The rear half of a two-pole 125 A breaker's case carries and separates its live parts and mechanism.

- Datum: the middle of its back; X toward the line end, Y toward the user, Z across.
- Poles at Z = ±35. Straps 24 x 3 mm end in M8 terminals at X = ±72, top face at Y = 24. Each needs a captive nut, 13 mm across flats and 6.8 mm high, with room for the bolt's end.
- Contact straps rest at Y = 9, X = 23 to 54, each held by an M3 screw from behind at X = 40. Arc chutes 28.4 mm wide stand round them, X = 22 to 56.4. Magnet yokes rest at Y = 18, X = -56 to -42, each on a 2.9 mm tapping screw at X = -51.5.
- Between the poles a steel frame 27.8 mm wide stands at Y = 5, with M3 screws from behind at X = -38 and 14. The spring of its catch, 6.4 mm outside, needs a seat at X = -53.7, Y = 16.7, Z = 0; from there its axis runs toward the line end and rises 8° toward the user.
- A crossbar turns on 9.9 mm journals at X = -17, Y = 24, from Z = ±14.4 to ±20.6.
- A cover closes it at Y = 24, with four 3.5 mm tapping screws at X = ±70, Z = ±15.5. Two 4 mm dowels place it, at X = -77.5, Z = 17.5 and at X = 77.5, Z = -17.5. M4 fixings: X = ±67, Z = 0.
- The trip paddles' sleeves, 12 mm in diameter, cross both partitions at X = -41, Y = 42. The cover passes them by slots 13 mm wide, which the base must shut below them.
- Behind the base lies 1 mm of vulcanised fibre, on earthed steel.
- Faults: 10 kA, arcs, 140 N between the poles. Heaters reach 105 °C; they are 20 mm wide and stand at X = -40.5 to -29, down to Y = 4.75.
- Room: 170 x 110 mm.
- 5,000 a year.

Arcs and hot heaters call for a thermoset. I compression-mould the base in BMC, 165 x 105 mm and 24 mm high to the joint, open toward the user.

The joint at Y = 24 passes through the crossbar's axis. Each journal therefore lies in an open half bore of 10.2 mm, which needs no side core, and the crossbar can be laid in with the finished mechanism.

Three bays, 29.4 mm wide at the joint, hold the poles and the frame, which has 0.6 mm a side near the floor. The partitions between them are 5.6 mm thick; they insulate and carry the journals. In the pole bays the floor is stepped: seats at Y = 9 and 18 for contact strap and yoke, and a well down to Y = 3 for the heater and the moving contact finger.

Under each terminal a hexagon 13.4 mm wide and 7 mm deep keeps the nut from turning, over a 10 mm well for the bolt. Slots of 24.6 mm place the straps.

The contact straps' screws are live. Their heads end 3.6 mm inside the back, and only the fibre sheet parts them from the earthed steel, so the base must never be mounted without it.

Below the seats the moulding would be 9 to 18 mm thick and cure slowly. Pockets from the back leave 3 mm there, between ribs. The blocks between the M4 fixings' pockets and the bolt wells stay solid, 20 mm thick, and so they set the cure time. At 5,000 a year, some 20 a working day, the press can wait for them; like pockets there would shorten it.

The part in CadQuery (millimetres):

```python
"""Main base."""

from math import cos, radians, sin
import cadquery as cq

DRAFT = 0.6  # degrees on mouldings
PLAY = 0.2  # on the diameter of moulded and punched pivots and seats
CLEARANCE_HOLE = {2.5: 2.9, 3: 3.4, 4: 4.5, 5: 5.5, 6: 6.6, 8: 8.4}
PILOT_HOLE = {2.9: 2.4, 3.5: 2.9}  # for tapping screws in thermosets
BAR_X = 35
NUT_POCKET = 13.4
BOLT_WELL = 10
MAIN_LONG = 165
MAIN_W = 105
MAIN_SPLIT = 24
MAIN_WALL = 3
MAIN_INSIDE = 57
MAIN_END_WALL = 61
MAIN_BAY = 29.4
MAIN_POCKET = 20
MAIN_FLOOR = 5
MAIN_SCREW_Z = 15.5
MAIN_TERMINAL = 72
MAIN_FIXING = 67
MAIN_COVER_SCREW = 70
MAIN_DOWEL, MAIN_DOWEL_X, MAIN_DOWEL_HIGH = 4, 77.5, 2.8  # moulded on the base, to place the cover
MAIN_GAP = 0.5
STRAP_T = 3
STRAP_LOOP_Y = 10.5
STRAP_SLOT = 24.6  # where the straps pass the base's ends
HEATER_WELL_X = -44
MAIN_LINE_SCREW, MAIN_LOAD_SCREW, STRAP_THREAD, LINE_SCREW_SINK, LOAD_PILOT_DEEP = 40, -51.5, 3, 6, 8
MAIN_TIP_Y = STRAP_LOOP_Y + STRAP_T / 2
CROSSBAR_AT = (-17, MAIN_SPLIT)
CROSSBAR = 10
FRAME_SCREWS = (-38, 14)
FRAME_BORE = 15
CATCH_PIVOT = (-43, 12.5)
CATCH_LEAN = 8
CATCH_PEG_Y = 5.6
ABUTMENT, ABUTMENT_SEAT = (-58, -50, 12), -10  # in the base, for the catch's spring; its seat from the catch's pivot
MAIN_CORES = [(-62, -47, 15), (26, 35, 6), (45, 54, 6)]  # from, to, deep: core-outs in the back, on both sides of each strap's screw
MAIN_CORE_W, MAIN_CORE_Z = 10, 8.5
SHAFT_X = -41
SHAFT_Y = 42
TRIP_PADDLE_HUB = 6
MAGNET_T = 3
CHUTE_CHEEK_X = (22, 56.4)
CHUTE_RIB = 2.5
CATCH_SPRING = dict(outside=6.4, wire=0.7, active_coils=9, free_length=25)
PAN_HEADS = {
    2.5: dict(across=5, high=2.1),
    2.9: dict(across=5.5, high=2.4),
    3: dict(across=5.6, high=2.4),
    3.5: dict(across=6.6, high=2.9),
    3.9: dict(across=7.4, high=3.2),
    4: dict(across=8, high=3.1),
    5: dict(across=9.5, high=3.7),
}
NUTS = {3: dict(across=5.5, high=2.4), 5: dict(across=8, high=4.7), 8: dict(across=13, high=6.8)}
SIDES = (-1, 1)


def level(y):
    """A workplane across Y, facing up: its x is X, its y is -Z."""
    return cq.Workplane(cq.Plane(origin=(0, y, 0), xDir=(1, 0, 0), normal=(0, 1, 0)))


def lane(x0, x1, wide, radius=0):
    """A rectangle along X, with rounded corners if a radius is given."""
    sketch = cq.Sketch().push([((x0 + x1) / 2, 0)]).rect(x1 - x0, wide).reset()
    return sketch.vertices().fillet(radius) if radius else sketch


PARTITIONS = (-BAR_X / 2, BAR_X / 2)
POLES = [(0, side * BAR_X) for side in SIDES]
MAIN_TERMINALS = [(end * MAIN_TERMINAL, side * BAR_X) for end in SIDES for side in SIDES]
MAIN_COVER_SCREWS = [(end * MAIN_COVER_SCREW, side * MAIN_SCREW_Z) for end in SIDES for side in SIDES]
MAIN_DOWELS = [(end * MAIN_DOWEL_X, z) for end, z in zip(SIDES, PARTITIONS)]
STRAP_SEAT, CONTACT_SEAT = MAIN_SPLIT - STRAP_T, MAIN_TIP_Y - STRAP_T
YOKE_SEAT = STRAP_SEAT - MAGNET_T
SHAFT_PASS = TRIP_PADDLE_HUB + MAIN_GAP


def main_core_outs(body):
    """Pockets in the base's back: under the straps' seats, and for the heads of the frame's and the line straps' screws."""
    rows = [(0, pole * BAR_X + side * MAIN_CORE_Z) for pole in SIDES for side in SIDES]
    for start, end, deep in MAIN_CORES:
        body = body.cut(
            level(0).pushPoints(rows).placeSketch(lane(start, end, MAIN_CORE_W, 2)).extrude(deep, taper=DRAFT)
        )
    return body.cut(
        level(0).pushPoints([(x, 0) for x in FRAME_SCREWS])
        .circle((PAN_HEADS[3]["across"] + 1) / 2).extrude(MAIN_FLOOR / 2)
    ).cut(
        level(0).pushPoints([(MAIN_LINE_SCREW, side * BAR_X) for side in SIDES])
        .circle((PAN_HEADS[STRAP_THREAD]["across"] + 1) / 2).extrude(LINE_SCREW_SINK, taper=DRAFT)
    )


base = (
    level(MAIN_SPLIT)
    .placeSketch(lane(-MAIN_LONG / 2, MAIN_LONG / 2, MAIN_W, 2))
    .extrude(-MAIN_SPLIT, taper=DRAFT)
)
base = base.cut(
    level(MAIN_SPLIT)
    .placeSketch(lane(-MAIN_INSIDE, MAIN_INSIDE, MAIN_BAY, 1))
    .extrude(MAIN_FLOOR - MAIN_SPLIT, taper=DRAFT)
)
base = base.union(
    level(MAIN_FLOOR).placeSketch(lane(*ABUTMENT, 1)).extrude(MAIN_SPLIT - MAIN_FLOOR, taper=DRAFT)
)

# the seat of the catch's spring, square to the leaning catch
lean = radians(CATCH_LEAN)
spring_y = CATCH_PIVOT[1] + ABUTMENT_SEAT * sin(lean) + CATCH_PEG_Y * cos(lean)
spring_reach = (
    cq.Workplane("XY")
    .box(-ABUTMENT_SEAT, 2 * MAIN_SPLIT, 2 * MAIN_BAY)
    .translate((ABUTMENT_SEAT / 2, 0, 0))
    .rotate((0, 0, 0), (0, 0, 1), CATCH_LEAN)
    .translate((*CATCH_PIVOT, 0))
)
base = base.cut(
    level(MAIN_SPLIT)
    .placeSketch(lane(-MAIN_INSIDE, 0, CATCH_SPRING["outside"] + 2 * PLAY))
    .extrude(spring_y - CATCH_SPRING["outside"] / 2 - PLAY - MAIN_SPLIT, taper=DRAFT)
    .intersect(spring_reach)
)

# seats for the yoke and the fixed contact, and between them room for heater and finger
for well, bottom in (
    (lane(-MAIN_INSIDE, 0, MAIN_BAY, 0.6), YOKE_SEAT),
    (lane(CHUTE_CHEEK_X[0] - PLAY, MAIN_INSIDE, MAIN_BAY, 0.4), CONTACT_SEAT),
    (lane(HEATER_WELL_X, CHUTE_CHEEK_X[0] + 1, MAIN_BAY - 2 * CHUTE_RIB, 0.6), MAIN_WALL),
):
    base = base.cut(
        level(MAIN_SPLIT).pushPoints(POLES).placeSketch(well).extrude(bottom - MAIN_SPLIT, taper=DRAFT)
    )
slot_from, slot_to = MAIN_INSIDE - 1, MAIN_LONG
base = base.cut(
    level(STRAP_SEAT)
    .pushPoints([(end * (slot_from + slot_to) / 2, side * BAR_X) for end in SIDES for side in SIDES])
    .rect(slot_to - slot_from, STRAP_SLOT)
    .extrude(MAIN_SPLIT - STRAP_SEAT)
)
base = base.cut(
    level(0)
    .pushPoints([(MAIN_LINE_SCREW, side * BAR_X) for side in SIDES])
    .circle(CLEARANCE_HOLE[STRAP_THREAD] / 2)
    .extrude(CONTACT_SEAT)
)
base = base.cut(
    level(YOKE_SEAT - LOAD_PILOT_DEEP)
    .pushPoints([(MAIN_LOAD_SCREW, side * BAR_X) for side in SIDES])
    .circle(PILOT_HOLE[2.9] / 2)
    .extrude(LOAD_PILOT_DEEP)
)

# the terminal nuts are captive under the straps, over a well for the bolt's end
base = base.cut(
    level(STRAP_SEAT)
    .pushPoints(MAIN_TERMINALS)
    .polygon(6, NUT_POCKET / cos(radians(30)))
    .extrude(-NUTS[8]["high"] - PLAY, taper=DRAFT)
)
base = base.cut(
    level(STRAP_SEAT)
    .pushPoints(MAIN_TERMINALS)
    .circle(BOLT_WELL / 2)
    .extrude(MAIN_FLOOR - STRAP_SEAT, taper=DRAFT)
)

for end in SIDES:
    x0, x1 = sorted((end * MAIN_END_WALL, end * MAIN_LONG))
    base = base.cut(
        level(MAIN_SPLIT)
        .placeSketch(lane(x0, x1, MAIN_POCKET, 1))
        .extrude(MAIN_FLOOR - MAIN_SPLIT, taper=DRAFT)
    )
base = base.cut(
    level(0)
    .pushPoints([(end * MAIN_FIXING, 0) for end in SIDES])
    .circle(CLEARANCE_HOLE[4] / 2)
    .extrude(MAIN_FLOOR)
)

# tongues shut the slots by which the cover passes the trip paddles' sleeves
base = base.union(
    level(MAIN_SPLIT)
    .pushPoints([(0, z) for z in PARTITIONS])
    .placeSketch(lane(SHAFT_X - SHAFT_PASS + PLAY, SHAFT_X + SHAFT_PASS - PLAY, BAR_X - MAIN_BAY - 1, 0.6))
    .extrude(SHAFT_Y - SHAFT_PASS - MAIN_SPLIT, taper=DRAFT)
)

base = base.cut(
    cq.Workplane("XY").center(*CROSSBAR_AT).circle((CROSSBAR + PLAY) / 2).extrude(BAR_X, both=True)
)
for start in (-BAR_X, BAR_X - MAIN_BAY / 2):
    base = base.cut(
        cq.Workplane("XY", origin=(*CROSSBAR_AT, start)).circle(FRAME_BORE / 2).extrude(MAIN_BAY / 2)
    )

base = base.cut(
    level(MAIN_SPLIT).pushPoints(MAIN_COVER_SCREWS).circle(PILOT_HOLE[3.5] / 2).extrude(-13)
)
base = base.union(
    level(MAIN_SPLIT).pushPoints(MAIN_DOWELS).circle(MAIN_DOWEL / 2).extrude(MAIN_DOWEL_HIGH, taper=5)
)
base = base.cut(
    level(0)
    .pushPoints([(x, 0) for x in FRAME_SCREWS])
    .circle(CLEARANCE_HOLE[3] / 2)
    .extrude(MAIN_FLOOR)
)
base = main_core_outs(base)

result = base
```
